A small wheel under a pool robot steers it by swinging its axle 15 degrees about one end. You are designing the piece at that end: the axle turns in it, and it turns in the hull. The datum is the wheel's middle on the axle's centreline, with x along the axle.

The axle is 6 mm thick, with a rolled knurl of 6.2 mm that must pass through at assembly. The wheel's sleeve ends at x 23.3 mm and the axle's head begins at x 40.2 mm. The swing's axis is vertical, at x 36 mm. Above and below the axle, at 5.7 mm, are flat faces of the hull, each with a 4.25 mm hole on that axis. The holes end at least 10.8 mm from the axle.

If the wheel snags, the pivot takes 16 N along the robot's travel. It runs unlubricated in sandy, chlorinated water; 20,000 a year.

Two slow movements run wet and without grease, so the block is acetal, which slides well on steel and on the hull's plastic.

It fills the space between sleeve and head with 0.2 mm of play at each end, from x 23.5 to 40 mm. The bore is 6.24 mm: the 6.2 mm knurl just passes, and the plain axle has room to turn.

Outside, the block is round at its sides and flat above and below, 11 mm high. It slides between the hull's faces with 0.2 mm on each side, and they keep it from tipping.

The pivot is moulded on as two 4 mm pegs, which reach 10 mm from the axle. At 16 N each carries 8 N about 2 mm from its root, or roughly 3 MPa. They stop short of the bore, so the axle runs past them freely.

The mould parts through the bore, with one peg in each half, and a side pin forms the bore.

The model, in FreeCAD:

```python
"""Pivot block. The axle runs in it; the origin is on the axle, at the central wheel's middle."""

import FreeCAD as App
import Part
from FreeCAD import Vector

SIDES = (-1, 1)
SLEEVE_X = 23.3
CASTER_AXLE_D = 6
CASTER_AXLE_X = 40.2
KNUCKLE = 11
PIVOT_X = 36
PIVOT_D = 4
X = Vector(1, 0, 0)


def knuckle(x0, x1):
    """A block round the axle, along x: round at its sides, flat where it slides."""
    r = KNUCKLE / 2
    barrel = Part.makeCylinder((KNUCKLE + 0.8) / 2, x1 - x0, Vector(x0, 0, 0), X)
    slab = Part.makeBox(x1 - x0 + 2, 18, 2 * r, Vector(x0 - 1, -9, -r))
    return barrel.common(slab)


x0, x1, r = SLEEVE_X + 0.2, CASTER_AXLE_X - 0.2, CASTER_AXLE_D / 2 + 0.12
block = knuckle(x0, x1)

pivots = []
for way in SIDES:
    up = Vector(0, 0, way)
    pivots.append(Part.makeCylinder(PIVOT_D / 2, 5.4, Vector(PIVOT_X, 0, way * 4), up))
    pivots.append(Part.makeCone(PIVOT_D / 2, PIVOT_D / 2 - 0.5, 0.6, Vector(PIVOT_X, 0, way * 9.4), up))
block = block.multiFuse(pivots).removeSplitter()

bore = Part.makeCylinder(r, x1 - x0, Vector(x0, 0, 0), X)
bevel = Part.makeCone(r, r + 0.5, 0.5, Vector(x1 - 0.5, 0, 0), X)
block = block.cut(bore).cut(bevel)

result = block.removeSplitter()
Part.show(result)
```
